- Closes the top of a survey drone's body against rain, and carries a safety switch and a radio antenna.
- Datum: body centre, on the rim's top face. x is across, y aft, z up.
- The rim is 2 mm wide and runs from y = -145 to 112, 180 mm across, with its corners cut off.
- A nose panel stands ahead of the rim, level with its top. It reaches y = -149, where it is 84 mm wide, and the lid is to cover it too.
- A 2 mm foam gasket lies on the rim and is to be squeezed to 1.3 mm.
- The rim has M3 threads at x = ±83.5, y = -90 and 70. Rim and lid may each be a few tenths out.
- Switch: 24 mm square, at (0, -62). Antenna: 28 mm foot, at (0, 70). Each has a 10 mm stud about 10 mm long, a nut below and a 10 x 2 mm O-ring.
- Electronics reach 9 mm above the rim, but no unit stands under the switch or the antenna.
- Loads are light: handling, wind and an 18 g antenna.
- 100 a year.

Rain and electronics set the section. The roof stands 15 mm above the rim and slopes to about 5 mm along the flanks and tail, so water runs off. With a 2 mm wall that leaves 13 mm inside, 4 mm over the tallest unit.

At 100 a year I print it in PA12 and paint it; a mould for this size would not pay.

Screw bosses reach down to the rim and stop the gasket at 1.3 mm however hard the screws are driven. Each screw head sits in a well walled up to the roof, so rain in it has no open way inside. The holes are 3.8 mm for M3, to take up the scatter of both parts. Lips at nose and tail drop 2 mm inside the rim and locate the lid.

The switch sits in a shallow well with a 6 mm drain channel. Both studs have a recess for their O-ring.

The model, in CadQuery:

```python
"""Lid. The rim's top face is z = 18 here; x and y count from the body's centre."""

import math
import cadquery as cq

STUD_D = 10
SEAL_SEAT = (15.2, 1.5)
WALL = 2
NOSE_Y, TAIL_Y, CHEEK_X, CHEEK_ANGLE = -145, 112, 34, 16
UPPER_X = 90
RIM_TOP = 18
CORNER_X, CORNER_Y, TAIL_CORNER = 80, -122, (78, 100)
PANEL_Y = -149
PANEL_WING = 42
GASKET_GAP = 1.3
LID_Z, LID_EDGE_Z, LID_FLAT_X, LID_FLAT_Y = 33, 23, 70, (-108, 98)
LID_SCREWS = [(s * 83.5, y) for y in (-90, 70) for s in (1, -1)]
LID_SEAT_Z, LID_HOLE, LID_WELL = 22, 3.8, 6.5      # the holes take up the scatter of two prints
DECK = (68, 82)
DECK_Y = -61
DECK_H = 3
SWITCH_Y = -62
SWITCH_SINK = 1.5
PLINTH, PLINTH_H, ANTENNA_Y = (38, 46), 2, 70
SCOOP_X, SCOOP_W, SCOOP_Y, SCOOP_H = 63, 12, (-38, 36), 3.5


def mirrored(half):
    """The corners of an outline that is symmetric about x = 0, from those of its right half."""
    return [*half, *((-x, y) for x, y in reversed(half) if x)]


def prism(corners, plane, start, end, inset=0):
    """Extrudes an outline on a plane, between two distances along its normal."""
    outline = cq.Workplane(plane).workplane(offset=start).polyline(corners).close()
    if inset:
        outline = outline.offset2D(-inset, "intersection")
    return outline.extrude(end - start)


def rods(points, z, d, length):
    """Cylinders, each from a point (x, y) at height z."""
    return cq.Workplane("XY", origin=(0, 0, z)).pushPoints(points).circle(d / 2).extrude(length)


def block(x, y, z):
    """A box between pairs of coordinates."""
    return cq.Workplane("XY", origin=(x[0], y[0], z[0])).box(x[1] - x[0], y[1] - y[0], z[1] - z[0], centered=False)


def seal_seat(x, y, z):
    """The recess for the O-ring round a stud"""
    d, depth = SEAL_SEAT
    return rods([(x, y)], z - depth, d, depth)


def crown(inset):
    """The faceted lid, or the room under it."""
    corner_y = NOSE_Y + (CORNER_X - CHEEK_X) * math.tan(math.radians(CHEEK_ANGLE))
    plan = mirrored([(CHEEK_X, NOSE_Y), (CORNER_X, corner_y), (UPPER_X, CORNER_Y), (UPPER_X, TAIL_CORNER[1]), (TAIL_CORNER[0], TAIL_Y)])
    front, back = LID_FLAT_Y
    facets = [[(-LID_FLAT_X, back, LID_Z), (LID_FLAT_X, back, LID_Z), (0, TAIL_Y, LID_EDGE_Z)]]
    for s in (1, -1):
        facets.append([(s * LID_FLAT_X, front, LID_Z), (s * LID_FLAT_X, back, LID_Z), (s * UPPER_X, 0, LID_EDGE_Z)])
        facets.append([(0, front - 18, LID_Z), (s * LID_FLAT_X, front + 12, LID_Z), (s * UPPER_X, CORNER_Y, LID_EDGE_Z + 4)])
    body = prism(plan, "XY", RIM_TOP + GASKET_GAP, LID_Z - inset, inset)
    if not inset:
        body = body.union(prism(mirrored([(PANEL_WING, PANEL_Y), (PANEL_WING + 4, NOSE_Y + 4)]), "XY", RIM_TOP + GASKET_GAP, LID_Z))
    for a, b, c in facets:
        normal = (cq.Vector(b) - cq.Vector(a)).cross(cq.Vector(c) - cq.Vector(a))
        facet = cq.Plane(origin=a, normal=normal * math.copysign(1, normal.z))
        body = body.cut(cq.Workplane(facet).workplane(offset=-inset).rect(1000, 1000).extrude(100))
    return body


def make_lid():
    deck_front, deck_back = DECK_Y - DECK[1] / 2, DECK_Y + DECK[1] / 2
    deck_top = LID_Z + DECK_H
    bosses = rods(LID_SCREWS, RIM_TOP + GASKET_GAP, 10, LID_Z - RIM_TOP).intersect(crown(WALL / 2))

    # Switch deck with its tongue and a drain from its well, the spine, the antenna plinth and two blind scoops
    deck = cq.Workplane("XY", origin=(0, DECK_Y, LID_Z - 1)).rect(*DECK).extrude(DECK_H + 1, taper=15)
    tongue = prism([(deck_front + 2, deck_top), (deck_front + 2, LID_Z - 1), (deck_front - 28, LID_Z - 1.5)], "YZ", -11, 11)
    plinth = prism(
        mirrored([(PLINTH[0] / 2 - 5, ANTENNA_Y - 20), (PLINTH[0] / 2, ANTENNA_Y - 15), (PLINTH[0] / 2, ANTENNA_Y - 20 + PLINTH[1])]),
        "XY", LID_Z, LID_Z + PLINTH_H,
    )
    part = (
        crown(0)
        .union(deck)
        .union(tongue)
        .cut(block((-22, 22), (SWITCH_Y - 25, SWITCH_Y + 25), (deck_top - SWITCH_SINK, deck_top)))
        .cut(block((-3, 3), (SWITCH_Y, deck_back), (deck_top - SWITCH_SINK, deck_top)))
        .union(block((-5, 5), (deck_back + 6, ANTENNA_Y), (LID_Z, LID_Z + 1.5)))
        .union(plinth)
    )
    for s in (1, -1):
        part = part.union(prism(
            [(SCOOP_Y[0], LID_Z), (SCOOP_Y[0], LID_Z + SCOOP_H), (SCOOP_Y[1], LID_Z + 1), (SCOOP_Y[1], LID_Z)],
            "YZ", s * SCOOP_X - SCOOP_W / 2, s * SCOOP_X + SCOOP_W / 2,
        ))
    part = part.cut(crown(WALL))
    for s in (1, -1):
        part = part.cut(prism(
            [(SCOOP_Y[0], LID_Z), (SCOOP_Y[0], LID_Z + 2.2), (SCOOP_Y[0] + 6, LID_Z + 2), (SCOOP_Y[0] + 6, LID_Z + 0.5)],
            "YZ", s * SCOOP_X - SCOOP_W / 2 + 1.5, s * SCOOP_X + SCOOP_W / 2 - 1.5,
        ))

    # Screw bosses, which stop the gasket's squeeze and wall their wells in up to the roof, and lips that locate the lid
    part = (
        part.union(bosses)
        .union(rods(LID_SCREWS, RIM_TOP, 8.4, LID_EDGE_Z - RIM_TOP))
        .cut(rods(LID_SCREWS, RIM_TOP, LID_HOLE, LID_Z))
        .cut(rods(LID_SCREWS, LID_SEAT_Z, LID_WELL, LID_Z))
    )
    lip = [(0.8, RIM_TOP - 2), (2, RIM_TOP - 2), (2, LID_EDGE_Z), (-0.5, LID_EDGE_Z), (-0.5, RIM_TOP + 1.5), (0.3, RIM_TOP + 1.5), (0.3, RIM_TOP - 1)]
    for y, way in ((NOSE_Y + WALL, 1), (TAIL_Y - WALL, -1)):
        part = part.union(prism([(y + way * u, z) for u, z in lip], "YZ", -25, 25))
    for y, z in ((SWITCH_Y, deck_top - SWITCH_SINK), (ANTENNA_Y, LID_Z + PLINTH_H)):
        part = part.cut(rods([(0, y)], LID_Z - WALL, STUD_D + 0.4, 10)).cut(seal_seat(0, y, z))
    return part


result = make_lid()
```
